- Closes the back of a stepper motor and holds its rear bearing. Datum: motor axis and the stator's rear face.
- Stator: 56.4 mm square with relieved corners, bore 36 H6. The bearing seat must be true, within a 0.022 mm zone, to the surface that centres the cap in this bore. Cold, play may shift the cap in the bore by a further 0.016 mm and the bearing in its seat by 0.011 mm; 90 K warmer, the bearing by 0.021 mm and the cap not at all; but no more, as the rotor gap is 0.08 mm.
- Bearing: 22 mm outside, 7 wide, sliding, its back 8.5 mm from the datum. A washer and shim behind it need 1 mm. Radial load 33 N from the belt.
- Four M3 screws on 51 × 32.5 mm arrive from the stator, reach 8.8 mm in and pull 1.8 kN each.
- Coil ends, board and leads fill an eight-sided ring, from 19 mm to 25.7 mm (to its flats) from the axis, up to 9.7 mm high.
- A grommet, 12.5 × 10 mm fitted, carries four soldered leads out sideways.
- An assembly centre must reach the 8 mm shaft from behind. A 40 × 30 mm label is glued over the middle of the back afterwards.
- Workshop dust; 100,000 a year.

Concentricity decides the machining. A 35.99 mm spigot, 1.7 mm long, enters the stator bore and is turned in one chucking with the 22.01 mm bearing seat. At h6 in H6 the spigot can shift by up to (0.016 + 0.016) / 2 = 0.016 mm in the bore. The seat is H6 too, so a bearing 0.009 mm under size can shift by (0.013 + 0.009) / 2 = 0.011 mm. At 90 K warmer, aluminium outgrows steel by about 0.00001 × 90 = 0.09%: 0.032 mm on the spigot, which takes up all its play, and 0.020 mm on the seat, which lets the bearing shift by 0.011 + 0.020 / 2 = 0.021 mm. The chucking has to keep the seat within 0.022 / 2 = 0.011 mm of the spigot's axis. The seat floor lies 9.5 mm from the joint face, which leaves the washer and shim their 1 mm.

The rest is die-cast A380, which suits 100,000 a year. An octagonal recess 10.2 mm deep clears the wiring and leaves a side wall of 1.65 mm at the joint. Six pockets in the hub leave walls of about 1.7 mm beside seat and spigot, avoiding a thick lump that would cast porous.

The M3 threads run right through the 12 mm cap. About 8 mm engages, so thread shear is roughly 1,800 / (π × 3 × 8 × 0.75) = 32 MPa. The grommet's notch opens toward the stator, so the leads can be soldered first and dropped in. Its flanks taper by 3° for the die. A 9 mm hole admits the assembly centre, and the label then closes it against dust.

The model, in FreeCAD:

```python
"""Rear cap."""

import math

import FreeCAD as App
import Part
from FreeCAD import Vector

FRAME = 56.4
RELIEF, RELIEF_R, LOBE_R = 9.3, 4.5, 2  # the corner reliefs clear the mounting screws
REAR_CAP = 12
CAP_PROUD = 0.15  # the caps stand out this much from the stack at the seams
TIE_X = 51
TIE_Y = 32.5
TIE_D = 3
FLANGE = 5
BORE = 36
POLES = 8
BEARING_D = 22
SHAFT_CHAMFER = 0.5
LEAD_IN = 0.3
DRAFT, CORE_DRAFT, STOCK = 1.5, 3, 0.4
RECESS = 26.7
RECESS_R = 3
REAR_RECESS_H = 10.2
CAST_R = 0.8
SPIGOT_D, SPIGOT_H, SPIGOT_RELIEF = BORE - 0.01, 1.7, 0.4  # h6, in a bore honed to H6
SEAT_D, SEAT_H = BEARING_D + 0.01, 9.5  # H6
RING_CLEAR_D, RING_CLEAR_H, CAP_HOLE_D = 17, 0.5, 9
POCKETS, POCKET_R, POCKET_W, POCKET_ARC, POCKET_H = 6, 14.5, 3.6, 36, 7
NOTCH_W, NOTCH_H = 12.5, 10
EDGE_R = 0.5
TAP_CHAMFER_D, TIE_CHAMFER_D = 3.3, 3.8  # on the rear face; on the joint face, where the screws enter the threads
LIP_IN = 19
LIP_OUT = 20
CAP_SIDE = FRAME + 2 * CAP_PROUD
SWING_R = round(CAP_SIDE / 2 * 2 ** 0.5)  # clears the corners
POLE_PITCH = 360 / POLES
TIE_HOLES = [Vector(x, y, 0) for x in (-TIE_X / 2, TIE_X / 2) for y in (-TIE_Y / 2, TIE_Y / 2)]


def rounded_wire(corners):
    """Closed wire around the (point, radius) corners, each rounded to its radius."""
    arcs = []
    for i, (point, radius) in enumerate(corners):
        back = (corners[i - 1][0] - point).normalize()
        ahead = (corners[(i + 1) % len(corners)][0] - point).normalize()
        half = back.getAngle(ahead) / 2
        reach = radius / math.tan(half)
        middle = point + (back + ahead).normalize() * (radius / math.sin(half) - radius)
        arcs.append((point + back * reach, middle, point + ahead * reach))
    edges = []
    for i, arc in enumerate(arcs):
        edges.append(Part.LineSegment(arcs[i - 1][2], arc[0]).toShape())
        edges.append(Part.Arc(*arc).toShape())
    return Part.Wire(edges)


def round_edges_at(shape, z, radius):
    """Fillet all edges that lie at height z."""
    return shape.makeFillet(radius, [e for e in shape.Edges if abs(e.CenterOfMass.z - z) < 0.01])


def frame_outline(proud, z):
    """The square with its four corner reliefs."""
    side = FRAME / 2 + proud
    relief = FRAME / 2 - RELIEF + proud
    corners = []
    for quarter in range(4):
        turn = App.Rotation(Vector(0, 0, 1), 90 * quarter)
        for x, y, radius in ((side, relief, LOBE_R + proud),
                             (relief, relief, RELIEF_R - proud),
                             (relief, side, LOBE_R + proud)):
            corners.append((turn.multVec(Vector(x, y, z)), radius))
    return rounded_wire(corners)


def run(height, angle):
    """How far a drafted wall moves over its height."""
    return height * math.tan(math.radians(angle))


def recess_outline(apothem, radius, z):
    """The coil recess: a polygon with a flat toward each pole."""
    r = apothem / math.cos(math.radians(POLE_PITCH / 2))
    angles = [math.radians(POLE_PITCH * (i + 0.5)) for i in range(POLES)]
    return rounded_wire([(Vector(r * math.cos(a), r * math.sin(a), z), radius) for a in angles])


def pocket_outline(width, z):
    """Arc slot about the axis, centred on +X."""
    c, s = math.cos(math.radians(POCKET_ARC / 2)), math.sin(math.radians(POCKET_ARC / 2))
    inner, outer = POCKET_R - width / 2, POCKET_R + width / 2
    tip_x, tip_y = POCKET_R * c - width / 2 * s, POCKET_R * s + width / 2 * c
    outer_low, outer_high = Vector(outer * c, -outer * s, z), Vector(outer * c, outer * s, z)
    inner_low, inner_high = Vector(inner * c, -inner * s, z), Vector(inner * c, inner * s, z)
    return Part.Wire([
        Part.Arc(outer_low, Vector(outer, 0, z), outer_high).toShape(),
        Part.Arc(outer_high, Vector(tip_x, tip_y, z), inner_high).toShape(),
        Part.Arc(inner_high, Vector(inner, 0, z), inner_low).toShape(),
        Part.Arc(inner_low, Vector(tip_x, -tip_y, z), outer_low).toShape(),
    ])


def cap_cores(recess_h):
    """What the die's core leaves hollow in a cap: coil recess, pockets in the hub, bearing bore."""
    hub, bore = SPIGOT_D / 2 + STOCK, SEAT_D / 2 - STOCK
    mouth, floor = -SPIGOT_H - STOCK, SEAT_H - STOCK
    base = Vector(0, 0, mouth)

    depth = recess_h - mouth
    recess = Part.makeLoft([
        recess_outline(RECESS + run(-mouth, CORE_DRAFT), RECESS_R, mouth),
        recess_outline(RECESS - run(recess_h, CORE_DRAFT), RECESS_R - run(depth, CORE_DRAFT), recess_h),
    ], True, True)
    recess = recess.cut(Part.makeCone(hub, hub + run(depth, DRAFT), depth, base))
    recess = round_edges_at(recess, recess_h, CAST_R)

    depth = floor - mouth
    bearing_bore = Part.makeCone(bore, bore - run(depth, CORE_DRAFT), depth, base)
    bearing_bore = round_edges_at(bearing_bore, floor, CAST_R)

    pocket = Part.makeLoft([
        pocket_outline(POCKET_W, mouth),
        pocket_outline(POCKET_W - 2 * run(POCKET_H - mouth, CORE_DRAFT), POCKET_H),
    ], True, True)
    pocket = round_edges_at(pocket, POCKET_H, CAST_R)
    pockets = [pocket.rotated(Vector(0, 0, 0), Vector(0, 0, 1), i * 360 / POCKETS) for i in range(POCKETS)]
    return [recess, bearing_bore] + pockets


def spigot_profile():
    """(radius, z) of the turned spigot, which centres the cap in the stator bore, and of the joint face."""
    r = SPIGOT_D / 2
    return [(r - LEAD_IN, -SPIGOT_H), (r, LEAD_IN - SPIGOT_H), (r, SPIGOT_RELIEF), (LIP_IN, SPIGOT_RELIEF), (LIP_IN, 0), (SWING_R, 0)]


def seat_profile(through):
    """(radius, z) of the turned bore: seat for the 608 bearing, clearance for its inner ring, shaft hole."""
    r, clear = SEAT_D / 2, SEAT_H + RING_CLEAR_H
    return [(r + SHAFT_CHAMFER, -SPIGOT_H), (r, SHAFT_CHAMFER - SPIGOT_H), (r, SEAT_H), (RING_CLEAR_D / 2, SEAT_H),
            (RING_CLEAR_D / 2, clear), (CAP_HOLE_D / 2, clear), (CAP_HOLE_D / 2, through)]


def turned_away(through):
    """All that the lathe takes from the inner side of a cap."""
    profile = [(0, -FLANGE), (SWING_R, -FLANGE), *reversed(spigot_profile()), *seat_profile(through), (0, through), (0, -FLANGE)]
    section = Part.Face(Part.makePolygon([Vector(r, 0, z) for r, z in profile]))
    return section.revolve(Vector(0, 0, 0), Vector(0, 0, 1), 360)


def hub_stock():
    """The cast spigot, which stands out beyond the joint face."""
    hub = SPIGOT_D / 2 + STOCK
    return Part.makeCone(hub, hub + run(SPIGOT_H, DRAFT), SPIGOT_H, Vector(0, 0, -SPIGOT_H - STOCK))


def grommet_notch(width, beyond=0.0):
    """The notch for the grommet; it begins so far beyond the joint face."""
    mouth, top = width / 2 + run(beyond, CORE_DRAFT), width / 2 - run(NOTCH_H, CORE_DRAFT)
    profile = [(-mouth, -beyond), (mouth, -beyond), (top, NOTCH_H), (-top, NOTCH_H), (-mouth, -beyond)]
    face = Part.Face(Part.makePolygon([Vector(x, LIP_OUT, z) for x, z in profile]))
    notch = face.extrude(Vector(0, FRAME / 4, 0))  # the leads leave through the side wall at +Y
    corners = [e for e in notch.Edges
               if abs(e.CenterOfMass.z - NOTCH_H) < 0.01 and abs(e.CenterOfMass.x) > top / 2]
    return notch.makeFillet(CAST_R, corners)


def hole_chamfers(places, diameter, z=0):
    """What a 90 degree countersink takes from holes, on the side that looks toward the stack."""
    return [Part.makeCone(diameter / 2, 0, diameter / 2, place + Vector(0, 0, z)) for place in places]


def rear_cap_outside():
    """The drafted block with its rounded rear edge."""
    outside = Part.makeLoft([
        frame_outline(CAP_PROUD, -STOCK),
        frame_outline(CAP_PROUD - run(REAR_CAP + STOCK, DRAFT), REAR_CAP),
    ], True, True)
    return round_edges_at(outside, REAR_CAP, EDGE_R)


def rear_cap_casting():
    """The cap as it leaves the die."""
    casting = rear_cap_outside().fuse(hub_stock()).removeSplitter()
    for core in cap_cores(REAR_RECESS_H):
        casting = casting.cut(core)
    return casting.cut(grommet_notch(NOTCH_W, STOCK))


cap = rear_cap_casting().cut(turned_away(REAR_CAP))
for place in TIE_HOLES:
    # M3, tapped through
    cap = cap.cut(Part.makeCylinder(TIE_D / 2, REAR_CAP + 2 * STOCK, place - Vector(0, 0, STOCK)))
    sink = TAP_CHAMFER_D / 2
    cap = cap.cut(Part.makeCone(sink, 0, sink, place + Vector(0, 0, REAR_CAP), Vector(0, 0, -1)))
for chamfer in hole_chamfers(TIE_HOLES, TIE_CHAMFER_D):
    cap = cap.cut(chamfer)

result = cap.removeSplitter()
Part.show(result)
```
